This part carries the right side, as seen from the front, of a robot's head on its tilt pivot. Measure from the pivot, and sideways from the head's middle. Its inner face is 38 mm out and runs on a 22 mm friction washer round an 8 mm pin. The head tilts 30 degrees back from upright; a fixed 8 mm stop sleeve, 18 mm from the pivot and 40 degrees above the rearward horizontal, must end the travel both ways. The display's back plate leans 12 degrees back through a point 69 mm forward and 89 mm up, with M4 fixings 50 mm out and 50 mm up and down from there. The rear shell seats 167 mm back, with M4 screws 52 mm out, 117 and 157 mm up. A bridge for the bow screws to the outer side (M4) at 29 and 89 mm back, about 149 mm up. More than 5 mm below the pivot, it must stay within 39 mm of it. A push on the bow puts 11 N m on this side's stop. 1,500 a year.

Display, rear shell and bow all have to reach one pivot, and a single flat plate links them with the fewest joints. It is laser-cut from 2 mm S355, folded and zinc plated.

The front edge folds outward into a foot, 132 mm long, that lies on the display's back plate. The rear edge folds outward into a 60 mm high tab for the shell. Clinch nuts in the tab and near the upper edge take the shell's and the bridge's screws, since the inside is out of reach once the head is closed.

The stop is an arc slot 8.4 mm wide, cut in the same pass as the 8.2 mm pivot hole, so the travel needs no setting. At the stop, 11 N m over 18 mm is 610 N, which presses on 8 × 2 mm of edge with 38 MPa.

The lower edge is rounded to a keel that keeps inside the 39 mm radius through the whole tilt. A large window lightens the middle.

CAD program (build123d, mm):

```python
"""Right head cheek."""

import functools
from math import cos, degrees, radians, sin, tan
from build123d import *

WALL = 2.5
MOULD_DRAFT = 1.5
SHEET = 1.5  # the display's back plate; this part is HEAD_CHEEK_T thick, with an inside radius of one thickness
CLEAR = {2: 2.4, 2.9: 3.2, 3: 3.4, 3.5: 4, 4: 4.5, 5: 5.5, 6: 6.6}
CLINCH = {3: (4.2, 6.3, 1.5), 4: (5.4, 7.9, 2), 6: (8.7, 11, 4)}  # shank, body, height
PIVOT_Y, PIVOT_Z, TILT_RANGE = 55, 888, (0, 30)
YOKE_W = 73
YOKE_T = 3
PIN_D = 8
PIN_PLAY = 0.2
FRICTION_T = 1.5
STOP_R, STOP_RISE, STOP_SLEEVE, STOP_SLOT = 18, 40, (5.3, 8), 8.4
HEAD_CHEEK_X = YOKE_W / 2 + FRICTION_T
HEAD_CHEEK_T, HEAD_CHEEK_V, HEAD_CHEEK_TAB, HEAD_CHEEK_TAB_Z = 2, 66, 24, (995, 1055)  # the driver for the face's screws passes under the tab
HEAD_CHEEK_KEEL, HEAD_CHEEK_R = [(58, 872, 13), (118, 932, 40)], 10  # the lower edge, which keeps within 39 of the pivot where it dips more than 5 below it
HEAD_CHEEK_WINDOW = [(12, 936), (92, 936), (200, 1006), (200, 1032), (28, 1018)]
FACE_Y, FACE_Z, FACE_LEAN = -30, 980, 12
FACE_H = 250
BEZEL_D = 14
GLASS_T, TAPE_T = 2, 0.5
DISPLAY, DISPLAY_PAD = (306, 178, 6), (5, 168, 4)  # width, height and thickness of the display and of the foam pads behind it
LEDGE_W = -(GLASS_T + TAPE_T + WALL)
CARRIER_W = LEDGE_W - DISPLAY[2] - DISPLAY_PAD[2]
VESA = 100
HEAD_BACK_Y = 228
HEAD_SCREW_X = 52
HEAD_SCREW_Z = (1005, 1045)
HEAD_SCREW_SINK = 3
BOW_Y = 112
BOW_FOOT_SCREW = (18, -4)
BOW_SHEET = 3
BOW_PLATE_SCREW = (30, 57)
FLIP = Rot(180, 0, 0)
SIDES = (-1, 1)
X, Y, Z = Vector(1, 0, 0), Vector(0, 1, 0), Vector(0, 0, 1)


def slope(angle):
    return tan(radians(angle))


def seat(point, way, across=None):
    """A place whose z axis points this way; for a screw, out of the work."""
    return Plane(point, x_dir=across, z_dir=way).location


def outline(corners, inset=0):
    """The face inside corners (u, v, radius)."""
    with BuildSketch() as sketch:
        Polygon(*[c[:2] for c in corners], align=None)
        for u, v, radius in corners:
            if radius:
                fillet(sketch.vertices().sort_by_distance((u, v, 0))[0], radius)
    return shrunk(sketch.face(), inset)


def shrunk(face, by):
    face = Face(face.outer_wire().offset_2d(-by, kind=Kind.INTERSECTION)) if by else face
    return face if face.normal_at().Z > 0 else Face(Wire([e.reversed() for e in reversed(face.outer_wire().order_edges())]))


def folded(path, thick=SHEET):
    """The section of a sheet bent along this middle line."""
    points = [Vector(p) for p in path]
    ways = [(b - a).normalized() for a, b in zip(points, points[1:])]
    faces = {1: [], -1: []}
    for point, before, after in zip(points, [ways[0], *ways], [*ways, ways[-1]]):
        turn = before.cross(after).Z
        mitre = Z.cross(before + after) / (1 + before.dot(after))
        for side, corners in faces.items():
            radius = 0 if abs(turn) < 1e-6 else thick if turn * side > 0 else 2 * thick
            corners.append((*tuple(point + mitre * side * thick / 2)[:2], radius))
    return outline(faces[-1] + faces[1][::-1])


PIVOTS = [seat((s * (YOKE_W / 2 - YOKE_T), PIVOT_Y, PIVOT_Z), s * X, Z) for s in SIDES]  # one on each side of the head, pointing outward
FACE = seat((0, FACE_Y, FACE_Z), (0, -cos(radians(FACE_LEAN)), sin(radians(FACE_LEAN))), X)
CARRIER_BACK = CARRIER_W - SHEET
VESA_SCREWS = [Pos(s * VESA / 2, t * VESA / 2, CARRIER_BACK - HEAD_CHEEK_T) * FLIP for s in SIDES for t in SIDES]
RIM_LOW, RIM_HIGH = [(FACE * Pos(0, t * FACE_H / 2, -BEZEL_D)).position for t in SIDES]
HEAD_TAB_Y = HEAD_BACK_Y - HEAD_SCREW_SINK - WALL
HEAD_SCREWS = [seat((s * HEAD_SCREW_X, HEAD_BACK_Y - HEAD_SCREW_SINK, z), Y) for s in SIDES for z in HEAD_SCREW_Z]
BOW = seat((0, BOW_Y, RIM_HIGH.Z - (BOW_Y - RIM_HIGH.Y) * slope(MOULD_DRAFT)), (0, -1, slope(MOULD_DRAFT)), X)
BOW_PLATE_X = HEAD_CHEEK_X + HEAD_CHEEK_T + BOW_SHEET
BOW_PLATE_SCREWS = [seat((s * BOW_PLATE_X, -WALL - BOW_PLATE_SCREW[1], BOW_FOOT_SCREW[1] + t * BOW_PLATE_SCREW[0]), s * X) for s in SIDES for t in SIDES]


@functools.cache
def make_right_head_cheek():
    """Hangs on the pivot; its foot takes the display's back plate and its tab the rear shell.

    x runs outward from the head's middle, y backward and z up from the floor; the pivot is at y = 55, z = 888.
    """
    thick = HEAD_CHEEK_T
    middle, tab = HEAD_CHEEK_X + thick / 2, HEAD_TAB_Y - thick / 2
    low, high = [(FACE * Pos(0, t * HEAD_CHEEK_V, CARRIER_BACK - 2 * thick)).position for t in SIDES]
    rear, (tab_low, tab_high) = tab - 1.5 * thick, HEAD_CHEEK_TAB_Z
    shape = [(low.Y, low.Z, 0), *HEAD_CHEEK_KEEL, (rear, tab_low, 0), (rear, tab_high, 0), (high.Y, high.Z, 0)]
    slack = degrees((STOP_SLOT - STOP_SLEEVE[1]) / 2 / STOP_R)
    with BuildPart() as cheek:
        with BuildSketch(Plane.YZ.offset(HEAD_CHEEK_X)):
            add(outline(shape))
            add(outline([(*corner, HEAD_CHEEK_R) for corner in HEAD_CHEEK_WINDOW]), mode=Mode.SUBTRACT)
            with BuildLine(mode=Mode.PRIVATE) as track:
                CenterArc((PIVOT_Y, PIVOT_Z), STOP_R, STOP_RISE + TILT_RANGE[0] + slack, TILT_RANGE[1] - TILT_RANGE[0] - 2 * slack)
            SlotArc(track.edge(), STOP_SLOT, mode=Mode.SUBTRACT)
        extrude(amount=thick)
        foot = folded([(middle, CARRIER_BACK - 2 * thick - 0.1), (middle, CARRIER_BACK - thick / 2), (middle + HEAD_CHEEK_TAB, CARRIER_BACK - thick / 2)], thick)
        extrude(FACE * Plane.XZ.location * foot, HEAD_CHEEK_V, both=True)
        extrude(Plane.XY.offset(tab_low) * folded([(middle, rear - 0.1), (middle, tab), (middle + HEAD_CHEEK_TAB, tab)], thick), tab_high - tab_low)
        with Locations(PIVOTS[1]):
            Hole((PIN_D + PIN_PLAY) / 2, 10)
        with Locations(*[FACE * screw for screw in VESA_SCREWS[2:]]):
            Hole(CLEAR[4] / 2, 2 * thick)
        with Locations(*HEAD_SCREWS[2:], *[BOW * screw for screw in BOW_PLATE_SCREWS[2:]]):
            Hole(CLINCH[4][0] / 2, 3 * thick)
    return cheek.part


result = make_right_head_cheek()
```
